Fuses, a charging socket and a hand release sit in a recess in the flat side of a factory robot, and this part closes it. The opening in the 1.2 mm steel skin is 165.6 mm wide and 100.6 mm high, with 3 mm corners. A 3 mm steel frame lies directly behind the skin and can be tapped where needed. From the opening's centre, the frame's own window reaches 60 mm to each side, 46 mm up and 34 mm down. The outside should look like one surface, and passers-by must not open it by hand. It is opened a few times a year and sees only knocks. 400 are needed yearly.

To lie flush, the door has to be as thick as the skin it fills, so it is a flat 1.2 mm steel sheet that rests on the frame behind. It is laser cut and painted. A hinge and lock would cost more and need depth, for something that is opened a few times a year.

At 165 × 100 mm, it leaves a seam of 0.3 mm along all four edges. Its corners have the opening's own 3 mm radius, so the seam widens there to 0.42 mm, which hardly shows.

Screws keep it shut against idle hands. Above the window, only 4 mm of frame lies behind the door, so I put the four screws in the corners, 77.5 mm to the side and 45 mm up or down. They lie 17.5 mm outside the window, where the frame is solid. The holes are 3.4 mm for M3, which leaves some float to centre the door in its seam.

Getting at the hand release takes a key and a minute, which is the price of this simple door.

The model, in CadQuery:

```python
"""Side door."""

import cadquery as cq

SIDES = (1, -1)  # the two directions from the centre, along x or y
CLEAR = {3: 3.4, 4: 4.5, 5: 5.5, 6: 6.6, 8: 9}
SKIN = 1.2
DOOR_W = 165
DOOR_H = 100
DOOR_SCREWS = [(u * (DOOR_W / 2 - 5), v * (DOOR_H / 2 - 5)) for u in SIDES for v in SIDES]
w = DOOR_W
h = DOOR_H
t = SKIN
r = 3
places = DOOR_SCREWS
d = CLEAR[3]

result = (
    cq.Workplane("XY")
    .box(w, h, t, centered=(True, True, False))
    .edges("|Z")
    .fillet(r)
    .cut(cq.Workplane("XY").pushPoints(places).circle(d / 2).extrude(t))
)
```
